A floor-standing welding robot needs a column between its floor plate, 400 mm square, and its top plate, 320 mm square, whose facing sides are 470 mm apart. It carries 180 kg and a tilting moment of 1,000 N m from any side, under which its top may lean by no more than 0.15 mrad, and it must leave room for M16 nuts, 24 mm across flats, under the top plate at ±112 mm from the centre both ways. A wired junction box of up to 10 kg hangs on one side by four M6 screws, at ±60 mm from the middle and 87 and 335 mm below the top plate; 1,500 columns are needed a year.

The lean decides, not the strength. The nuts' corners come to 98 mm from the centre, so a square tube of 180 mm, 90 to each side, is about as wide as fits with some air.

With an 8 mm wall its second moment is about 26 million mm⁴. At 1,000 N m the top leans 10⁶ × 470 / (210,000 × 26 × 10⁶) = 0.086 mrad, and the stress is only about 5 MPa even at the corners. Being square, it is equally stiff about both main axes and gives the junction box a flat side.

S235 tube is a stock section that welds well to both plates. The saw cuts it to 470 mm with square ends, so that the plates lie parallel before welding. The 8 mm wall takes eight turns of an M6 thread, so the four box screws go straight into tapped holes and need no nuts inside a closed column.

CAD program (FreeCAD, mm):

```python
"""Pedestal column. z = 0 is the upper face of the 15 mm top plate, so the tube stands from z = -485 to z = -15."""

import FreeCAD as App
import Part
from FreeCAD import Vector

PEDESTAL_H = 500


def grid(us, vs):
    return [(u, v) for u in us for v in vs]


def both(v):
    return -v, v


TOP_T = 15
COLUMN_W, COLUMN_WALL, COLUMN_R = 180, 8, 12
SOLE_T = 15
BOX_TOP = -52
BOX_BOTTOM = -400
BOX_SCREWS = grid(both(60), (BOX_TOP - 50, BOX_BOTTOM + 50))


def pad(half, radius, start, end):
    """A square bar along z, centred on the axis, with its upright edges rounded."""
    bar = Part.makeBox(2 * half, 2 * half, end - start, Vector(-half, -half, start))
    upright = [e for e in bar.Edges if e.BoundBox.ZLength > (end - start) / 2]
    return bar.makeFillet(radius, upright)


def hole(d, mouth, floor, at):
    """Cylinders along x through the wall between floor and mouth, 1 mm longer at each end."""
    return [
        Part.makeCylinder(d / 2, mouth - floor + 2, Vector(floor - 1, y, z), Vector(1, 0, 0))
        for y, z in at
    ]


outer = pad(COLUMN_W / 2, COLUMN_R, SOLE_T - PEDESTAL_H, -TOP_T)
inner = pad(COLUMN_W / 2 - COLUMN_WALL, COLUMN_R - COLUMN_WALL, SOLE_T - PEDESTAL_H, -TOP_T)
column = outer.cut(inner)
for screw in hole(6, COLUMN_W / 2, COLUMN_W / 2 - COLUMN_WALL, BOX_SCREWS):
    column = column.cut(screw)

result = column
Part.show(result)
```
